- Job: a dead weight low in the bilge, which helps a subsurface buoy float upright when its line has parted.
- At least 19 kg each, with the centre of mass as low as the hull allows.
- Held by a 12 mm upright frame plate across the hull. The plate has two 13 mm holes on the centreline, 260 and 332 mm below the hull's axis, for M12 x 35 screws from its far side.
- Room: the skin's inside is a 369 mm radius about the axis. A tube's underside lies 180 mm below the axis. Foam fills the hull on both sides, from 66 mm off the centreline outward. Along the hull, an opening through which another weight falls begins 199 mm from the plate.
- Shock in handling: 3 g.
- Flooded with sea water; thirty a year.

Steel gives the mass in little room, and square bar needs only sawing. A 120 mm bar cut to 190 mm weighs 0.12 x 0.12 x 0.19 x 7,850 = 21.5 kg, less two small holes.

Centred between the screws, 296 mm below the axis, its lower corners reach a radius of 361 mm, 8 mm short of the skin. The length leaves 9 mm to the opening for the falling weight, and the width 66 - 60 = 6 mm to the foam on each side.

Two M12 holes are tapped 26 mm deep in one sawn end. The screws enter by 35 - 12 = 23 mm, nearly two diameters. In a 3 g shock the block weighs 630 N and pulls from 95 mm out: 60 N m, or about 0.6 kN in the upper screw if it acts alone, 96 mm above the lower edge.

No other face is machined. Paint covers the block.

The part in OpenSCAD (millimetres):

```openscad
// Ballast. z = 0 is the tapped end, which bears on the frame plate; z runs along the hull and y is up. The origin lies 296 mm below the hull's axis.

$fn = 96;

BALLAST = 120;
BALLAST_L = 190;
BALLAST_SCREWS = [for (a = [90, 270]) 72 / 2 * [cos(a), sin(a)]];
PITCH = 1.75;  // M12
eps = 0.5;

// A blind tapped hole, up from z = 0. It is tapped to its depth and drilled three pitches deeper.
module tapped(d, depth, pitch) {
    core = round((d - pitch) * 10 + 0.01) / 10;
    drilled = depth + 3 * pitch;

    translate([0, 0, -eps]) {
        cylinder(d = d, h = depth + eps);
        cylinder(d = core, h = drilled + eps);
    }
}

difference() {
    translate([-BALLAST / 2, -BALLAST / 2, 0])
        cube([BALLAST, BALLAST, BALLAST_L]);

    for (p = BALLAST_SCREWS)
        translate(p)
            tapped(12, 26, PITCH);
}
```
